All cables of a vacuum pump plug into one panel, 1,500 a year, that closes the 53 × 134 mm end of its electronics box with M2.5 screws at the corners of 45 × 126 mm. From the middle of its front, x across and y up, it holds four M12 sockets with M14 necks at (-11, 48), (13, 48), (13, 20.5) and (13, -7), a 26-pole D-sub upright at (-11, 10) with screws 33.3 mm apart, a DC inlet of 17.5 mm at (6.5, -40) with four M3 screws on a 20 mm square, and a 3 mm lamp at (20.5, 32.5). A 46 × 80 mm circuit board, centred at (0, 16), lies 8 mm behind the front, and the sockets' 18 mm flanges, with flats 16 mm apart, must not turn when their nuts are tightened.

Connectors want a thin wall, but the circuit board behind them wants depth. The panel is therefore 10 mm thick at its frame and pocketed from behind to a 2.5 mm face. The pocket, 48 × 118 mm, takes the board inside the panel's own thickness.

It is milled from solid aluminium 6061-T6 and painted. A frame 8 mm high at top and bottom carries the countersunk M2.5 screws, 4 mm in from the edges.

Behind the face each M12 socket has a seat of 16.2 × 19 mm, 1 mm deep. The socket's flats lie in it with 0.1 mm play a side, so the nut can be tightened from the front with one spanner. That still leaves 1.5 mm of wall under the nut.

The holes give the M12 necks 0.5 mm of play, because the sockets are already soldered to one board and must all enter together. Across the panel the seats leave only 0.2 mm of that play, so a jig must hold the sockets within 0.1 mm of their places across while they are soldered. The D-sub's cut-out, 28.8 × 11.4 mm, is larger than its shell so that the mating plug enters too.

The model, in FreeCAD:

```python
"""Drive panel."""

import math

import FreeCAD as App
import Part
from FreeCAD import Vector

CLEARANCE = {2.5: 2.9, 3: 3.4, 4: 4.5, 6: 6.6}
DRIVE_W = 53
DRIVE_H = 134
PANEL_T = 10
PANEL_INSET = 4
PANEL_EDGE = 0.4
SOCKETS = [(-11, 48), (13, 48), (13, 20.5), (13, -7)]
SOCKET_D = 14
SOCKET_SEAT = (16.2, 19)
SOCKET_SEAT_DEPTH = 1
DSUB_AT = (-11, 10)
DSUB_SCREWS = 33.3
DSUB_CUT_OUT = (28.8, 11.4)
INLET_AT = (6.5, -40)
INLET_BARREL = 17.5
INLET_SCREWS = 20
LAMP_AT = (20.5, 32.5)
PANEL_FACE, PANEL_ROOM, PANEL_ROOM_R = 2.5, (48, 118), 5


def corners(size):
    return [(x * size[0] / 2, y * size[1] / 2) for x in (-1, 1) for y in (-1, 1)]


def round_upright(solid, radius):
    """Fillet the edges that run along z."""
    return solid.makeFillet(radius, [e for e in solid.Edges if abs(e.tangentAt(e.FirstParameter).z) > 0.5])


def rounded_box(size, height, radius, x, y, z):
    """A box with round corners, centred on (x, y), up from z."""
    box = Part.makeBox(size[0], size[1], height, Vector(x - size[0] / 2, y - size[1] / 2, z))
    return round_upright(box, radius)


PANEL_SPOTS = corners((DRIVE_W - 2 * PANEL_INSET, DRIVE_H - 2 * PANEL_INSET))


def countersunk(size):
    """The seat of an ISO 10642 screw, down from z = 0."""
    rim, hole = 1.12 * size, CLEARANCE[size] / 2
    shank = Part.makeCylinder(hole, 20 + hole - rim, Vector(0, 0, -20))
    head = Part.makeCone(hole, rim, rim - hole, Vector(0, 0, hole - rim))
    return shank.fuse(head)


def dsub_outline(length, width, height):
    """The D-shaped opening, up from z = 0, with its long side at +x."""
    radius = 0.3 * width
    long_side = length + 2 * radius * (1 / math.tan(math.radians(40)) - 1)
    short_side = long_side - 2 * width / math.tan(math.radians(80))
    points = [
        Vector(width / 2, -long_side / 2, 0),
        Vector(width / 2, long_side / 2, 0),
        Vector(-width / 2, short_side / 2, 0),
        Vector(-width / 2, -short_side / 2, 0),
    ]
    outline = Part.Face(Part.makePolygon(points + points[:1]))
    return round_upright(outline.extrude(Vector(0, 0, height)), radius)


DSUB_SPOTS = [(DSUB_AT[0], DSUB_AT[1] + side * DSUB_SCREWS / 2) for side in (-1, 1)]
INLET_SPOTS = [(INLET_AT[0] + x, INLET_AT[1] + y) for x, y in corners((INLET_SCREWS, INLET_SCREWS))]
PANEL_HOLES = {
    "sockets": (SOCKETS, SOCKET_D + 0.5),
    "power inlet": ([INLET_AT], INLET_BARREL + 0.5),
    "lamp and jack screws": ([LAMP_AT, *DSUB_SPOTS], 3.2),
    "inlet screws": (INLET_SPOTS, CLEARANCE[3]),
}

panel = Part.makeBox(DRIVE_W, DRIVE_H, PANEL_T, Vector(-DRIVE_W / 2, -DRIVE_H / 2, -PANEL_T))
panel = panel.makeChamfer(PANEL_EDGE, [e for e in panel.Edges if abs(e.CenterOfMass.z) < 1e-6])
panel = panel.cut(rounded_box(PANEL_ROOM, PANEL_T, PANEL_ROOM_R, 0, 0, -PANEL_FACE - PANEL_T))
for x, y in SOCKETS:
    panel = panel.cut(rounded_box(SOCKET_SEAT, SOCKET_SEAT_DEPTH, 3, x, y, -PANEL_FACE))
for spots, d in PANEL_HOLES.values():
    for x, y in spots:
        panel = panel.cut(Part.makeCylinder(d / 2, PANEL_T, Vector(x, y, -PANEL_T)))
panel = panel.cut(dsub_outline(*DSUB_CUT_OUT, PANEL_T).translated(Vector(*DSUB_AT, -PANEL_T)))
for x, y in PANEL_SPOTS:
    panel = panel.cut(countersunk(2.5).translated(Vector(x, y, 0)))

result = panel.removeSplitter()
Part.show(result)
```
